A tracked machine of about 700 kg has a welded tub, and this part is its side wall, 120 a year, carrying one track's drive and wheels. From the machine's middle (x = 0) and the floor (z = 0), it joins end plates at x = ±457.3, a floor with its underside at z = 136, a cross beam that rests on it at x = -80, z = 297, and a deck at z = 352 between x = 75 and 335. Outside it takes a track motor at x = -317, z = 218 (body 96 mm, four M10 screws on a 124 mm circle, 330 Nm), three roller axles with M16 x 1.5 ends at x = -158, 0 and 158, z = 157, and a 25 mm idler axle at x = 322, z = 218 that needs 24 mm of travel; inside, a valve bank hangs on two M8 screws at x = -255 and 58, z = 202.

One flat plate can hold every axle of a track in line, so I cut the wall from 9.53 mm S355 by laser and tap it while it is still flat and easy to clamp. The thickness gives the M10 motor screws nearly one diameter of thread.

The motor needs a 97 mm hole. The wall is 161 mm deep behind the deck's riser, which would leave 64 mm of plate at the hole. I let it swell to 198 mm there, which leaves 101.

The top edge stays at z = 297 under the cross beam. It rises to 352 only from x = 75 to 335, where the deck rests, and then slopes down to the front end plate. The idler's hole is a slot 25.4 mm wide with 24 mm between its centres, so the axle can slide to tension the track. The same plate serves left and right, so both get the valve holes.

CAD program (CadQuery, mm):

```python
"""Chassis side, drawn flat: X runs along the machine from its middle, Y is the height above the ground (z in the brief), and Z is the plate's thickness."""

import math
import cadquery as cq

T10 = 9.53
T13 = 12.7
AXLE_Z = 218
WHEEL_R = 96
TRACK_PITCH = 71
TEETH = 9
TRACK_LINKS = 27
SPROCKET_X = -317
IDLER_X = SPROCKET_X + (TRACK_LINKS - TEETH) * TRACK_PITCH / 2
ROLLER_XS = (-158, 0, 158)
ROLLER_R = 35
ROLLER_Z = AXLE_Z - WHEEL_R + ROLLER_R
AXLE_THREAD = 16
FLOOR_Z = 136
TUB_TOP = 297
DECK_Z = 352
AXLE_SLOT = 24
BEARING_6205 = (25, 52, 15)
FLANGE_FACE = 470
TUB_END = FLANGE_FACE - T13
TRACK_MOTOR_D = 96
TRACK_MOTOR_CIRCLE = 62
BULKHEAD_X = 75
RISER_END = 335
CHASSIS_VALVE = (46, 172)  # its front end and its lower side
VALVE_SECTION = 30
VALVE_INLET = 45
VALVE_END = 34
VALVE_WIDTH = 60


def turned(point, angle, origin=(0, 0)):
    """A point turned by an angle and laid off from an origin."""
    c, s = math.cos(math.radians(angle)), math.sin(math.radians(angle))
    return (origin[0] + point[0] * c - point[1] * s, origin[1] + point[0] * s + point[1] * c)


def rounded(corners, thickness):
    """A polygon plate, anticlockwise; a third number rounds that corner."""
    plate = cq.Workplane("XY").polyline([c[:2] for c in corners]).close().extrude(thickness)
    for radius in sorted({c[2] for c in corners if len(c) > 2}):
        edges = [
            plate.edges(cq.selectors.NearestToPointSelector((c[0], c[1], thickness / 2))).val()
            for c in corners
            if len(c) > 2 and c[2] == radius
        ]
        plate = plate.newObject(edges).fillet(radius)
    return plate


def circle_of(radius, count, first=0, centre=(0, 0)):
    return [turned((radius, 0), first + 360 * k / count, centre) for k in range(count)]


def valve_length(sections):
    return VALVE_INLET + sections * VALVE_SECTION + VALVE_END


def valve_holes(sections):
    """Along the bank from its inlet end, and across it."""
    return [(-12, VALVE_WIDTH / 2), (valve_length(sections) + 12, VALVE_WIDTH / 2)]


def chassis_valve_screws():
    return [(CHASSIS_VALVE[0] - along, CHASSIS_VALVE[1] + across) for along, across in valve_holes(7)]


def track_motor_screws():
    return circle_of(TRACK_MOTOR_CIRCLE, 4, 45, (SPROCKET_X, AXLE_Z))


plate = rounded(
    [(-TUB_END, FLOOR_Z), (-390, 118, 30), (-290, 118, 30), (-235, FLOOR_Z, 30), (TUB_END, FLOOR_Z), (TUB_END, 280), (380, 312, 30), (RISER_END, DECK_Z), (BULKHEAD_X, DECK_Z),
     (BULKHEAD_X, TUB_TOP, 4), (-235, TUB_TOP, 30), (-290, 316, 30), (-390, 316, 30), (-TUB_END, 283)],
    T10,
)

result = (
    plate.faces(">Z").workplane(origin=(0, 0, T10))
    .pushPoints([(SPROCKET_X, AXLE_Z)]).hole(TRACK_MOTOR_D + 1)
    .pushPoints(track_motor_screws()).hole(10)
    .pushPoints(chassis_valve_screws()).hole(8)
    .pushPoints([(x, ROLLER_Z) for x in ROLLER_XS]).hole(AXLE_THREAD)
    .pushPoints([(IDLER_X, AXLE_Z)])
    .slot2D(AXLE_SLOT + BEARING_6205[0] + 0.4, BEARING_6205[0] + 0.4)
    .cutThruAll()
)
```
